The shoulder joint of a live-line robot needs an insulating cover in two halves. Design the +y half; they meet in the plane y = 0. The joint's axis is z, its side collar points along +x, and the axes cross at the origin.

Underneath:
- cast barrel, 149 mm across, z = −64 to 63, and a cap no wider than that behind it to z = −90
- cast collar, 119 mm across, to x = 96
- two closed nylon M4 inserts facing +y, at z = −34 and 0, their flanges' tops at y = 75.6

Cast faces may stray by 1.5 mm.

A sleeve of 122.6 mm outside starts at x = 96.2 and must be overlapped by 10 mm or more. On some joints a rubber ring sits on the neck instead, from x = 86 to 96. A turning lip, 153.8 mm across when free, runs inside the mouth at z = 86 to 91 and wants 0.4 mm of squeeze a side.

The cover may brush a 10 kV line and is tested at 20 kV, outdoors. 400 a year.

No path through air, straight or bent, may lead from outside to the casting by way of seam, screw holes or neck, and that shapes the seam. This half carries a tongue, 1.1 mm thick and 2.4 mm long, which goes under the other half's edge. The lap is filled with insulating silicone, with a 0.1 mm bond line at the shoulder.

It is moulded in ASA, which weathers well. The 2.4 mm wall should bear 30 kV. The mould opens along y, so both screw bosses point that way and the end face has 1° of draft.

The inside is 153 mm across. That clears the casting by 2 mm, more than it strays, and gives the lip its 0.4 mm. The barrel runs from z = −95.4 to 94, past the lip. The neck, 123 mm inside, ends at x = 110 and overlaps the sleeve by 13.8 mm. It is bonded all round to the sleeve, or to the rubber ring, with the same silicone.

Two shallow bosses rest on the inserts' flanges, bedded in that silicone so that no air is left round the screws, and sink the nylon screws' heads by half their height. The back edge is rounded by 6 mm, as is the corner between neck and barrel.

The part in build123d (millimetres):

```python
"""Shoulder cover A. One half: side 1 has the tongue, side -1 the rebate that laps over it."""

import math
from dataclasses import dataclass
from functools import cache
from build123d import *

SHOULDER_OFFSET = 176
ELBOW_OFFSET = 128
CLEAR = {3: 3.4, 4: 4.5, 5: 5.5, 6: 6.6, 8: 9}


@dataclass(frozen=True)
class Collar:
    """The socket that takes the next joint's hub or a tube's end, held by radial countersunk screws."""
    bore: float
    outside: float
    depth: float
    spigot: float  # length of a hub in it
    m: int
    count: int
    plane: float  # of the screws, from the mouth
    screw: int


WIDE = Collar(110, 119, 20, 14, 5, 8, 7.5, 16)
MIDDLE = Collar(85, 94, 18, 12, 4, 8, 6, 12)
KNUCKLE = Collar(85, 99, 18, 12, 4, 8, 6, 16)
HUB_FLANGE = 3
SHIELD = 10
BRAKE_FLANGE = 3
END_TURN = 5
CAN_WALL = 6
PCB = 1.6
WINDING_ROOM = 2
FIN = 1.8
FIN_GAP = 0.6


@dataclass(frozen=True)
class Size:
    """One size of joint. z runs along its axis toward the output, from the axis of its collar, which points along x."""
    name: str
    gear: int  # strain wave gear, hat type with crossed roller bearing
    ring: float  # its outside, bolt circle and length
    ring_pcd: float
    ring_length: float
    race: float
    flex: float
    gear_length: float
    hub: Collar
    hub_pcd: float
    m: int  # screws of ring and hub: size, lengths
    screws: tuple
    out: float  # shoulder of the output hub
    barrel: float  # housing: outside, inside, ends, the ledge that the gear is screwed to
    room: float
    front: float
    rear: float
    ledge: float
    window: float
    flange: float  # of the motor can
    motor: float  # outside, air gap, stack, and the length of the can behind the stack
    gap: float
    stack: float
    behind: float
    journal: float  # rotor shaft: bearing seats, magnet seat, bore
    magnet: float
    hollow: float
    seal: tuple  # lip seal on the rotor's tip: shaft, outside
    tube: float  # cable tube: outside, bore
    bore: float
    standoffs: tuple  # in front of the board and behind it
    cap: float  # top of the cap
    cable: float  # bus cable and motor lead
    wire: float

    seat = property(lambda s: s.out - HUB_FLANGE - s.gear_length)
    web = property(lambda s: s.seat - s.flange)
    stator = property(lambda s: s.web - END_TURN - 1.5)
    can_end = property(lambda s: s.stator - s.stack - s.behind)
    recess = property(lambda s: max(0, END_TURN + WINDING_ROOM - s.behind))  # in the end shield, round its bearing
    can = property(lambda s: s.motor + 2 * CAN_WALL)
    can_pcd = property(lambda s: s.motor + CAN_WALL)
    brake = property(lambda s: s.can_end - SHIELD)
    board = property(lambda s: s.brake - BRAKE_FLANGE - s.standoffs[0])
    back = property(lambda s: s.board - PCB)
    post = property(lambda s: s.back - s.standoffs[1])
    brake_end = property(lambda s: s.board + 10)
    bearing = property(lambda s: s.journal + 12)
    nose = property(lambda s: s.journal - 1)
    bend = property(lambda s: 3 * s.cable + 1)
    duct = property(lambda s: (s.can + s.room) / 4)
    lead = property(lambda s: (s.motor - s.wire) / 2 - 3.5)
    brake_lead = property(lambda s: s.lead + s.wire / 2 + 2.5)
    coil = property(lambda s: s.lead - s.wire / 2 - 1.5)
    hexagon = property(lambda s: s.nose + 4)
    spigot = property(lambda s: s.room - 1)  # of the cap
    fins = property(lambda s: [s.front + k * (FIN + FIN_GAP) for k in range(4)])  # the mouth ring's and the boot's in turn
    motor_socket = property(lambda s: (0, s.motor / 2 - 3.5))  # all on the rear of the drive board
    brake_socket = property(lambda s: polar(s.can_pcd / 2 - 6, 205)[:2])
    collar_socket = property(lambda s: (s.duct + polar(2 * s.bend, 210)[0], -s.bend))
    tube_socket = property(lambda s: (0, -2 * s.bend))
    notches = property(lambda s: ((0, s.duct, s.cable + 2), (LEAD_ANGLE, s.lead, s.wire + 2)))  # in its rim: angle, radius of the cable, width


SHOULDER = Size("Shoulder", 32, ring=142, ring_pcd=132, ring_length=24, race=116, flex=82, gear_length=42, hub=WIDE, hub_pcd=100, m=5, screws=(40, 40), out=80,
                barrel=149, room=140, front=63, rear=-64, ledge=11, window=44, flange=5, motor=100, gap=62, stack=28, behind=8,
                journal=35, magnet=42, hollow=30, seal=(32, 42), tube=26, bore=22, standoffs=(25, 30), cap=-90, cable=8, wire=7)
ELBOW = Size("Elbow", 25, ring=110, ring_pcd=102, ring_length=20, race=92, flex=64, gear_length=34, hub=MIDDLE, hub_pcd=77, m=4, screws=(35, 35), out=72,
             barrel=121, room=112, front=63, rear=-63, ledge=11, window=44, flange=4, motor=76, gap=46, stack=25, behind=8,
             journal=25, magnet=32, hollow=20, seal=(22, 30), tube=18, bore=14, standoffs=(25, 20), cap=-78, cable=6, wire=6)
LEAD_ANGLE = 160


@dataclass(frozen=True)
class Housing:
    """A joint's housing and its insulating cover."""
    size: Size
    collar: Collar
    reach: float  # mouth of the collar, from the joint's axis
    neck: float  # end of the cover's neck
    mouth: float  # end of the cover's barrel
    blend: float  # between the two


SHOULDER_HOUSING = Housing(SHOULDER, WIDE, SHOULDER_OFFSET - SHOULDER.out, 110, 94, 6)
KNUCKLE_FACE = ELBOW_OFFSET - ELBOW.out
KNUCKLE_END = -52
KNUCKLE_NECK = 104
KNUCKLE_BLEND = 4
CAST_PAD = (14, 0.5)
COVER_WALL, COVER_EDGE, COVER_DRAFT, COVER_LAP, COVER_BOSS = 2.4, 6, 1, 2.4, 2.5
COVER_GAP = 2  # to faces that stay as cast, which stray by up to 1.5 under 0.13 of coat
COVER_SCREWS, SEAM = (-34, 0), 0.1  # along the barrel; the bond line between the halves
INSERT_FLANGE = (12, 0.6)
UP = (Align.CENTER, Align.CENTER, Align.MIN)
CUT = Mode.SUBTRACT


def frame(origin, z, x):
    return Location(Plane(origin, x_dir=x, z_dir=z))


def polar(r, angle, z=0):
    return r * math.cos(math.radians(angle)), r * math.sin(math.radians(angle)), z


def section_of(*corners):
    """Half of a turned section, from corners (r, z), or (r, z, chamfer)."""
    points = []
    for before, corner, after in zip(corners[-1:] + corners[:-1], corners, corners[1:] + corners[:1]):
        at = Vector(corner[0], 0, corner[1])
        points += [at + (Vector(n[0], 0, n[1]) - at).normalized() * corner[2] for n in (before, after)] if len(corner) > 2 else [at]
    return Face(Wire.make_polygon(points))


def disc(d, z0, z1, at=Location(), mode=Mode.ADD):
    with Locations(at * Pos(0, 0, z0)):
        Cylinder(d / 2, z1 - z0, align=UP, mode=mode)


def creases(part, hollow):
    """The sharp edges that are hollow, or those that stand out."""
    faces, found = {}, []
    for face in part.faces():
        for edge in face.edges():
            faces.setdefault(edge, []).append(face)
    for edge, (first, last) in [(edge, pair) for edge, pair in faces.items() if len(pair) == 2]:
        turn = first.normal_at(edge @ 0.5).cross(last.normal_at(edge @ 0.5)).dot(edge % 0.5)
        found += [edge] * (-turn > 0.1 if hollow else turn > 0.1)
    return found


def bore_out(places, *steps):
    """Cuts a stepped hole (r, z) down each place's z."""
    with Locations(*places):
        add(Solid.revolve(section_of((0, steps[0][1]), *steps), 360, Axis.Z), mode=CUT)


def blend(part, reach, neck, radius):
    """Rounds the line on which a neck along x meets its barrel."""
    fillet([e for e in part.edges() if e.geom_type == GeomType.BSPLINE and e.bounding_box().max.X < reach and abs(math.hypot((e @ 0.3).Y, (e @ 0.3).Z) - neck / 2) < 0.1], radius)


def cover_screws(r):
    return [frame((0, side * r, z), (0, side, 0), (1, 0, 0)) for side in (1, -1) for z in COVER_SCREWS]


def cover_sizes(h, inset):
    """Of the cover of a housing, or of the elbow's knuckle (None), inset from its outside: half the barrel's section, the neck's radius and end, the blend between them."""
    s, collar, past = h.size if h else ELBOW, h.collar if h else MIDDLE, inset and 1
    r, neck = [d / 2 + COVER_GAP + COVER_WALL - inset for d in (s.barrel, collar.outside)]
    end, mouth, neck_end, radius = (s.cap - COVER_WALL - 3, h.mouth, h.neck, h.blend) if h else (KNUCKLE_END - 10, KNUCKLE_FACE, KNUCKLE_NECK, KNUCKLE_BLEND)
    return [(0, end + inset), (r, end + inset), (r, mouth + past), (0, mouth + past)], neck, neck_end + past, radius + inset


@cache
def cover_body(h, inset, side):
    """Its end face has draft toward that side."""
    barrel, neck, neck_end, radius = cover_sizes(h, inset)
    with BuildPart() as p:
        with Locations(Rot(0, 0, 180)):
            add(Solid.revolve(section_of(*[(r, z - 5) for r, z in barrel[:2]], *barrel[2:]), 360, Axis.Z))
        split(bisect_by=Plane.XY.offset(barrel[0][1]).rotated((side * COVER_DRAFT, 0, 0)))
        fillet(p.faces().sort_by(Axis.Z)[0].edges(), COVER_EDGE - inset)
        disc(2 * neck, 0, neck_end + 10, Rot(0, 90, 0) * Rot(0, 0, -90 * side))
        blend(p.part, neck_end + 10, 2 * neck, radius)
        split(bisect_by=Plane.YZ.offset(neck_end), keep=Keep.BOTTOM)
    return p.part


def cover_section(h, inset):
    """The same body's outline in the plane in which the halves meet."""
    barrel, neck, neck_end, radius = cover_sizes(h, inset)
    r, end = barrel[1]
    with BuildSketch(Plane.XZ) as s:
        Polygon(*barrel[:-1], *[(-x, z) for x, z in barrel[-2:0:-1]], align=None)
        Rectangle(neck_end + 10, 2 * neck, align=(Align.MIN, Align.CENTER))
        fillet([v for v in s.vertices() if abs(v.Y - end) < 0.01], COVER_EDGE - inset)
        fillet([v for v in s.vertices() if abs(v.X - r) < 0.01 and abs(abs(v.Y) - neck) < 0.01], radius)
    return s.sketch


def cover_seat(h):
    """The radius at which the heads of a cover's screws bear."""
    return (h.size.barrel if h else KNUCKLE.outside) / 2 + CAST_PAD[1] + COVER_BOSS


def cover_seats(h, side):
    return [at for at in cover_screws(cover_seat(h)) if at.position.Y * side > 0]


def cover_pin(h):
    """The section of a screw's hole and counterbore."""
    height, foot = cover_sizes(h, 0)[0][1][0] + 1 - cover_seat(h), INSERT_FLANGE[1] - COVER_BOSS
    return (4.5 + 0.04 * height, height), (4.5, 0), (CLEAR[4] / 2, 0), (CLEAR[4] / 2, foot), (0, foot)


h = SHOULDER_HOUSING
side = 1

r, foot = cover_sizes(h, 0)[0][1][0], INSERT_FLANGE[1] - COVER_BOSS
seats = cover_seats(h, side)
lap = cover_section(h, COVER_WALL / 2 + 0.1 * side)
with BuildPart() as p:
    add(cover_body(h, 0, side))
    if side > 0:
        split(bisect_by=Plane.XZ.offset(COVER_LAP), keep=Keep.BOTTOM)
        extrude(Face.make_rect(400, 400, Plane.XZ).cut(lap.face()).moved(Pos(0, SEAM, 0)), COVER_LAP + 1, dir=(0, -1, 0), mode=CUT)
    else:
        split(bisect_by=Plane.XZ)
        extrude(lap, COVER_LAP + 0.3, dir=(0, -1, 0), mode=CUT)
    add(cover_body(h, COVER_WALL, side), mode=CUT)
    height = r - 1 - cover_seat(h)
    with Locations(*seats):
        add(Solid.revolve(section_of((0, foot), (6.3, foot), (6.6 + 0.03 * height, height), (0, height)), 360, Axis.Z))
    bore_out(seats, *cover_pin(h))
    if not h:  # only the knuckle's bosses stand tall
        corners = [e for e in creases(p.part, True) if abs((e @ 0.5).Y) > cover_seat(h) - 1]
        fillet([e for e in corners if e.geom_type != GeomType.CIRCLE], COVER_WALL / 2)
        fillet([e for e in corners if e.geom_type == GeomType.CIRCLE], COVER_WALL / 4)

result = p.part
```
